At the rear of a small robot, this case holds the cells and is also the column between two horizontal plates whose facing sides are 77.2 mm apart. Take its front plane and the mid-height between the plates as datum. Each plate is fixed by two M3 screws, 8 mm to either side of the centre and 17.5 mm behind the front plane. The lower plate ends 23.5 mm behind that plane and the upper one 24 mm, so what lies further back may reach past their faces. The battery holder is 58 mm high, 47 wide and 30 deep, weighs 152 g with cells and goes in from the rear. Two leads leave one end, 10 mm off centre and 11 mm behind the holder's middle. A lid is held by M3 screws 35 mm above and below the middle; its lip enters by 1 mm. Lifting the robot by one side puts up to 0.62 N m into the upper screws. 5,000 a year are made.

The case joins a thin box with screw points in three directions, so it is moulded in ABS with 1.2 mm walls and brass inserts. The cavity gives the holder 0.5 mm all round and widens by 1° toward its mouth for release. The case's depth of 32.45 mm takes the front wall, the holder, 0.25 mm of play and the lid's lip.

Bosses of 8 mm diameter bridge the gap to both plates, and two ears at the rim take the lid's screws. Slides at the two ends of the mould form these and the lead's notch. There is a notch at each end, so the case fits either way up.

The lift puts about 620 / 16 = 39 N of pull on one upper insert.

The front wall only has to stop the holder. A window of 39 x 49 mm leaves a rim of 4.5 to 5 mm for it to lie on, and saves over 2 g.

The part in CadQuery (millimetres):

```python
"""Battery case, lying on its front wall: z = 0 is the front plane and z runs to the rear; y runs up from the mid-height between the plates."""

from math import atan, degrees, radians, sin, tan
import cadquery as cq

MODULE = 16
GRID = MODULE / 2
PLATE_T = 1.6
OBTUSE_BEND, OBTUSE_REACH = 45, 5.3
SQUARE_REACH = 6.2
INSERT_D, INSERT_L, INSERT_BOSS = 4, 4, 8
BASE_Z = 22
HOLDER_L = 58
HOLDER_W = 47
HOLDER_H = 30
CASE_WALL = 1.2
CASE_PLAY = 0.5
CASE_DRAFT = 1
CASE_ROUND = 1
CASE_WINDOW, CASE_WINDOW_CORNER = (39, 49), 4  # in its floor; the holder lies on the rim that is left
CASE_SCREW = (8, 17.5)  # across, and from the front face
CASE_NOTCH, LEAD_AT = (3, 7), (10, 11)  # for the holder's leads, and where they leave its end
LID_SCREW = 35
LID_BOSS_L = 6.5
LID_LIP = 1
LID_PLAY = 0.25


def span(modules):
    """From a plate's middle to its outer holes."""
    return (modules * MODULE - GRID) / 2


def row(count, pitch):
    return [(k - (count - 1) / 2) * pitch for k in range(count)]


def rounded(width, height, radius):
    return cq.Sketch().rect(width, height).vertices().fillet(radius).reset()


def both_ends(body):
    return body.union(body.rotate((0, 0, 0), (0, 0, 1), 180))


HALF_T = PLATE_T / 2
SLANT = sin(radians(OBTUSE_BEND))
NOSE_RISE = 2 * (span(2) + OBTUSE_REACH) * SLANT
BACK_DROP = 2 * (span(1) + OBTUSE_REACH) * SLANT
FRONT_Z = BASE_Z + SQUARE_REACH + span(4)  # a level in the robot's body, from which the upper plate's height follows
TOP_Z = FRONT_Z + span(4) + OBTUSE_REACH + NOSE_RISE
ROOF_Z = TOP_Z - BACK_DROP
CASE_SPAN = (ROOF_Z - BASE_Z) / 2 - HALF_T  # from the case's middle to the ends of its bosses
CASE_DEEP = CASE_WALL + HOLDER_H + LID_PLAY + LID_LIP
CASE_ROOM = (HOLDER_W + 2 * CASE_PLAY, HOLDER_L + 2 * CASE_PLAY)
CASE_MOUTH = tuple(v + 2 * (CASE_DEEP - CASE_WALL) * tan(radians(CASE_DRAFT)) for v in CASE_ROOM)
CASE_SEATS = [(CASE_SCREW[1], x) for x in row(2, 2 * CASE_SCREW[0])]  # z and x, at either end
LID_SEATS = [(0, y) for y in row(2, 2 * LID_SCREW)]

# Open toward +z, and alike either way up; the bosses at its ends are screwed to the lower and upper plates
outside, end = [v + 2 * CASE_WALL for v in CASE_MOUTH], CASE_ROOM[1] / 2 + CASE_WALL / 2
rear = cq.Workplane("XY", origin=(0, 0, CASE_DEEP))

# for a screw of the lid
ear_root = INSERT_BOSS / 2 + (LID_SCREW - end) * tan(radians(2))
ear = (
    rear.moveTo(-ear_root, end)
    .lineTo(-INSERT_BOSS / 2, LID_SCREW)
    .threePointArc((0, LID_SCREW + INSERT_BOSS / 2), (INSERT_BOSS / 2, LID_SCREW))
    .lineTo(ear_root, end)
    .close()
    .extrude(-LID_BOSS_L)
)
ear_z, ear_far = CASE_DEEP - LID_BOSS_L, LID_SCREW + INSERT_BOSS
draft = (
    cq.Workplane("YZ")
    .polyline([(end, ear_z), (ear_far, ear_z), (ear_far, ear_z + (ear_far - end) * tan(radians(2)))])
    .close()
    .extrude(INSERT_BOSS, both=True)
)
ear = ear.cut(draft)

case = (
    rear.placeSketch(rounded(*outside, CASE_ROUND + CASE_WALL))
    .extrude(-CASE_DEEP, taper=CASE_DRAFT)
    .faces("<Z")
    .edges()
    .fillet(CASE_WALL)
)
case = case.union(both_ends(ear))
case = (
    case.edges()
    .filter(
        lambda e: abs(e.Center().x) < INSERT_BOSS
        and end < abs(e.Center().y) < end + CASE_WALL
        and ear_z - 1 < e.Center().z < CASE_DEEP - 1
    )
    .fillet(CASE_WALL / 2)
)

boss_l = CASE_SPAN - end
bosses = (
    cq.Workplane("ZX", origin=(0, end, 0))
    .pushPoints(CASE_SEATS)
    .circle(INSERT_BOSS / 2 + 0.15)
    .extrude(boss_l, taper=degrees(atan(0.15 / boss_l)))
)
case = case.union(both_ends(bosses))
case = (
    case.edges()
    .filter(
        lambda e: abs(e.Center().x) < 2 * CASE_SCREW[0]
        and end + CASE_WALL / 2 < abs(e.Center().y) < end + 2 * CASE_WALL
        and abs(e.Center().z - CASE_SCREW[1]) < 1
    )
    .fillet(CASE_WALL / 2)  # the bosses' roots
)
inserts = (
    cq.Workplane("ZX", origin=(0, CASE_SPAN, 0))
    .pushPoints(CASE_SEATS)
    .circle(INSERT_D / 2)
    .extrude(-(INSERT_L + 2))
)
case = case.cut(both_ends(inserts))

room = (
    rear.placeSketch(rounded(*CASE_MOUTH, CASE_ROUND))
    .extrude(CASE_WALL - CASE_DEEP, taper=CASE_DRAFT)
    .faces("<Z")
    .edges()
    .fillet(CASE_ROUND / 3)
)
window = cq.Workplane("XY").placeSketch(rounded(*CASE_WINDOW, CASE_WINDOW_CORNER)).extrude(CASE_WALL)
lid_inserts = rear.pushPoints(LID_SEATS).circle(INSERT_D / 2).extrude(-(INSERT_L + 1))
case = case.cut(room).cut(window).cut(lid_inserts)

notch = (
    cq.Workplane("XZ", origin=(0, CASE_SPAN, 0))
    .center(LEAD_AT[0], CASE_DEEP)
    .slot2D(2 * CASE_NOTCH[1], CASE_NOTCH[0], 90)
    .extrude(CASE_SPAN - CASE_ROOM[1] / 2)
)
case = case.cut(both_ends(notch))

result = case
```
